A servo motor drives a planetary reducer on the same axis. This part joins their housings. Datum: the reducer's rear face, z towards the motor; mm.

- Reducer: spigot 80 diameter, 5 long; six M8 threads on a 98 circle.
- Motor: flange face at z 60, pilot 114.3 x 3.2, four clearance holes for M12 on a 200 circle at 45 degrees, flange 176 square.
- Inside, a coupling hub of 60 diameter turns at up to 2,000 rpm. Its M10 set screw, at z 30, is tightened after the motor is on.
- Motor: 30 kg, centre of mass 165 beyond its flange; torque up to 48 N m.
- Splashed with water; the coupling must stay dry.
- 240 a year.

The loads are small: the motor's weight bends the joint at the reducer with 30 x 9.81 x (0.165 + 0.06) = 66 N m. Aluminium 6061-T6 is ample and light. The part is milled from the motor's side, then faced on the lathe.

It is 166 square, just inside the motor's flange, which leaves 6 of metal outside the M12 threads. These are blind and open only to the motor. An 80 bore centres on the reducer's spigot and gives the 60 hub 10 of room all round. A recess 4 deep takes the motor's pilot.

The M8 screws go in from the motor's side, before the motor is fitted. They are sunk 36, which leaves 20 under their heads, so short screws do.

One side has an M20 x 1.5 port at z 30. The key reaches the set screw through it, and a plug keeps water out afterwards. Towards the reducer the corners fall away in a 25 degree cone.

The joints to reducer and motor are flat metal faces, and left bare they would let splashed water creep through to the coupling. So each gets an unbroken ring of flange sealant at assembly, outside the M8 screws at the reducer, and between pilot and M12 screws at the motor. Whoever parts a joint later cleans both faces and seals them anew.

The model, in build123d:

```python
"""Motor adapter. Z = 0 is the reducer's rear face; Z points away from the motor here, so the brief's z 60 is -60."""

from math import cos, radians, sin, sqrt, tan
from typing import NamedTuple
from build123d import *

SCREWS = {4: (0.7, 3.3, 4.5, 8, 7, 3), 5: (0.8, 4.2, 5.5, 10, 8.5, 4), 6: (1, 5, 6.6, 11, 10, 5), 8: (1.25, 6.8, 9, 15, 13, 6),
          10: (1.5, 8.5, 11, 18, 16, 8), 12: (1.75, 10.2, 13.5, 20, 18, 10), 16: (2, 14, 17.5, 26, 24, 14), 20: (2.5, 17.5, 22, 33, 30, 17)}
DRILL_POINT = 0.5 / tan(radians(59))  # length of a 118 degree point for each mm of diameter


class Holes(NamedTuple):
    """Like holes in one face: drilled to core x deep, then tapped, reamed or milled into a slot to d x depth, with a counterbore (sink) and a lead-in."""
    face: Plane
    spots: list
    kind: str
    d: float
    depth: float
    core: float
    deep: float
    through: bool = False
    sink: tuple = (0, 0)
    lead: float = 0
    pitch: float = 0
    slot: tuple = (0, 0)  # overall length, direction


def drilled(face, spots, d, depth, through=True, sink=(0, 0), lead=0):
    return Holes(face, spots, "drill", d, depth, d, depth, through, sink, lead)


def cleared(face, spots, screw, depth, sunk=0):
    return drilled(face, spots, SCREWS[screw][2], depth, sink=(SCREWS[screw][3] if sunk else 0, sunk))


def tapped(face, spots, d, depth, through=0, fine=0, lead=0):
    pitch, core = (fine, d - fine) if fine else SCREWS[d][:2]
    return Holes(face, spots, "tap", d, depth, core, through or depth + round(3 * pitch), bool(through), (0, 0), lead, pitch)


def under(z):
    """A face that looks down; its spots keep their x and have their y reversed."""
    return Plane((0, 0, z), x_dir=(1, 0, 0), z_dir=(0, 0, -1))


def polar(r, angle):
    return (r * cos(radians(angle)), r * sin(radians(angle)))


def circle_of(count, pcd, start=0, about=(0, 0)):
    return [(about[0] + x, about[1] + y) for x, y in (polar(pcd / 2, start + 360 * k / count) for k in range(count))]


def broken(outline):
    """An outline of (r, z) corners; a third number chamfers that corner by so much."""
    points = []
    for before, corner, after in zip([outline[-1], *outline], outline, [*outline[1:], outline[0]]):
        at = Vector(*corner[:2])
        ways = [(Vector(*other[:2]) - at).normalized() * corner[2] for other in (before, after)] if len(corner) > 2 else [Vector()]
        points += [((at + way).X, (at + way).Y) for way in ways]
    return points


def half_section(outline, rounds=()):
    """The sketch of a turned outline; rounds are (r, z, radius)."""
    with BuildSketch(Plane.XZ) as section:
        Polygon(*broken(outline), align=None)
        for r, z, radius in rounds:
            fillet(section.vertices().sort_by_distance((r, z))[0], radius)
    return section.sketch


def turned(outline, rounds=()):
    with BuildPart() as piece:
        revolve(half_section(outline, rounds), Axis.Z)
    return piece.part


def slot_cutter(h):
    """The room of one slot with its lead-in, and of the drilled hole that it is milled from."""
    length, direction = h.slot
    with BuildPart() as cutter:
        add(turned([(0, 0), (h.core / 2, 0), (h.core / 2, -h.deep), (0, -h.deep - (0 if h.through else h.core * DRILL_POINT))]))
        for wider, depth, taper in ((0, h.depth, 0), (2 * h.lead, h.lead, 45)):
            with BuildSketch():
                SlotOverall(length + wider, h.d + wider, rotation=direction)
            extrude(amount=-depth, taper=taper)
    return cutter.part


def sink_holes(*groups):
    """Cuts these Holes into the part that is being built."""
    for h in groups:
        mouth, floor = h.sink if h.sink[0] else (h.d, 0)
        wall = [(0, 0), (mouth / 2 + h.lead, 0), (mouth / 2, -h.lead), (mouth / 2, -floor), (h.d / 2, -floor)] if floor else [(0, 0), (h.d / 2 + h.lead, 0), (h.d / 2, -h.lead)]
        wall += [(h.d / 2, -h.depth), *([(h.core / 2, -h.depth), (h.core / 2, -h.deep)] if h.deep > h.depth or not h.through else [])]
        wall += [(0, -h.deep - (0 if h.through else h.core * DRILL_POINT))]
        cutter = slot_cutter(h) if h.kind == "slot" else turned(list(dict.fromkeys(wall)))
        with Locations(h.face), Locations(*h.spots):
            add(cutter, mode=Mode.SUBTRACT)


ADAPTER_L, ADAPTER_SIDE, ADAPTER_CORNER, ADAPTER_BORE, ADAPTER_FACE_R, ADAPTER_CONE = 60, 166, 3, 80, 70, 25
MOTOR_PILOT_D = 114.3
MOTOR_SPOTS = circle_of(4, 200, 45)
ADAPTER_SPOTS = circle_of(6, 98)
ADAPTER_CORNER_R = ADAPTER_SIDE / sqrt(2) + 3
ADAPTER = [(ADAPTER_BORE / 2, 0, 1), (ADAPTER_FACE_R, 0), (ADAPTER_CORNER_R, -(ADAPTER_CORNER_R - ADAPTER_FACE_R) * tan(radians(ADAPTER_CONE))), (ADAPTER_CORNER_R, -ADAPTER_L),
           (MOTOR_PILOT_D / 2 + 0.02, -ADAPTER_L, 0.5), (MOTOR_PILOT_D / 2 + 0.02, -ADAPTER_L + 4), (ADAPTER_BORE / 2, -ADAPTER_L + 4)]  # both end faces get flange sealant at assembly
ADAPTER_SCREWS = cleared(under(-ADAPTER_L + 4), ADAPTER_SPOTS, 8, ADAPTER_L - 4, 36)
ADAPTER_THREADS = tapped(under(-ADAPTER_L), MOTOR_SPOTS, 12, 25)
ADAPTER_PORT = tapped(Plane((0, ADAPTER_SIDE / 2, -30), x_dir=(1, 0, 0), z_dir=(0, 1, 0)), [(0, 0)], 20, 14, 46, 1.5)  # the key reaches the hub's set screw here


def square(side, corner=0, notch=0):
    """A square with chamfered or scooped corners."""
    with BuildSketch() as outline:
        Rectangle(side, side)
        if corner:
            chamfer(outline.vertices(), corner)
        if notch:
            with GridLocations(side, side, 2, 2):
                RectangleRounded(2 * notch, 2 * notch, notch / 2.2, mode=Mode.SUBTRACT)
    return outline.sketch


with BuildPart() as adapter:
    revolve(half_section(ADAPTER), Axis.Z)
    extrude(square(ADAPTER_SIDE, ADAPTER_CORNER), -ADAPTER_L, mode=Mode.INTERSECT)
    sink_holes(ADAPTER_SCREWS, ADAPTER_THREADS, ADAPTER_PORT)

result = adapter.part
```
